An idler at the front of a crawler track slides to keep the chain tight. Design the block that carries one end of its shaft; the same part serves both ends, 800 a year.

Origin: the idler's axis and middle plane. The fixed shaft is 42.07 mm, ends 99 mm out, and must sit tight. The idler's seal cover ends at 72, the side wall's inside lies at 102. Guide bars run 35 mm below and 37 above the axis. Each has a lip from 82 to 88 out, and a channel 10 mm deep behind it up to the wall. They reach from 375 behind to 94 ahead of the axis in its normal place; travel is 70 either way. A cross plate bears on the block 191 behind the axis, held by two M12 screws 85 out, 19 above and below.

The shaft pushes rearward with 50 kN, or upward with 25 on a kerb, and the idler up to 20 kN sideways either way.

The block needs a tight bore, flat running faces and hooks for the side load, all square to each other, so I mill it from solid C45.

It is 70 mm high between bars 72 apart, and 28 thick, from the seal cover to 2 mm short of the wall. The shaft bears on the 42 mm bore over about 25 mm, as both have lead-ins: 50,000 / (42 x 25) = 48 MPa. A tongue 10 mm thick and 10 high runs along the top and the bottom, behind the bars' lips. A push toward one wall then also pulls on the other, so both share it.

The rear reaches back 191 mm to the cross plate. The front reaches 45 mm ahead, and with the idler fully out 215 of the 236 mm still lie between the bars. The tongues' corners are cut by 8 mm to find their channels. Two M12 threads, 27 deep, take the screws.

CAD program (OpenSCAD, mm):

```openscad
// Idler block. Z runs outward along the idler's shaft; a tongue above and one below run behind the guide bars' keepers.

$fn = 96;
eps = 0.01;

BEAM_W = 220;
WALL = 8;
INSIDE = BEAM_W / 2 - WALL;
GUIDE_W = 20;
GUIDE_PLAY = 2;
HOOK_H = 10;
KEEPER_W = 6;

HEAVY_SEAT = 42;  // of collar and cover on the shaft; bottom rollers and idlers

BLOCK_H = 70;
BLOCK_IN = 72;
BLOCK_OUT = INSIDE - GUIDE_PLAY;
BLOCK_FRONT = 45;
BLOCK_REAR = 191;
TONGUE_IN = INSIDE - GUIDE_W + KEEPER_W + GUIDE_PLAY;
TONGUE_CHAMFER = 8;
YOKE_BOLT_Y = 85;
YOKE_BOLT_Z = 19;
YOKE_BOLT_D = 12;
YOKE_THREAD = 27;
YOKE_DRILL_D = 10.2;
YOKE_DRILL_DEEP = 33;

length = BLOCK_REAR + BLOCK_FRONT;
bore = HEAVY_SEAT / 2;

module tongues() {
    width = BLOCK_H + 2 * HOOK_H;
    translate([-BLOCK_REAR + length / 2, 0, TONGUE_IN])
        linear_extrude(BLOCK_OUT - TONGUE_IN)
            hull() {
                square([length - 2 * TONGUE_CHAMFER, width], center = true);
                square([length, width - 2 * TONGUE_CHAMFER], center = true);
            }
}

module body() {
    translate([-BLOCK_REAR, -BLOCK_H / 2, BLOCK_IN])
        cube([length, BLOCK_H, BLOCK_OUT - BLOCK_IN]);
}

module shaft_bore() {
    rotate_extrude()
        polygon([
            [0, BLOCK_IN - eps],
            [bore + 0.5 + eps, BLOCK_IN - eps],
            [bore, BLOCK_IN + 0.5],
            [bore, BLOCK_OUT + eps],
            [0, BLOCK_OUT + eps]
        ]);
}

module yoke_bolt_hole() {
    translate([0, 0, -eps]) {
        cylinder(d = YOKE_BOLT_D, h = YOKE_THREAD + eps);
        cylinder(d = YOKE_DRILL_D, h = YOKE_DRILL_DEEP + eps);
    }
}

difference() {
    union() {
        tongues();
        body();
    }
    shaft_bore();
    for (way = [-1, 1])
        translate([-BLOCK_REAR, way * YOKE_BOLT_Z, YOKE_BOLT_Y])
            rotate([0, 90, 0])
                yoke_bolt_hole();
}
```
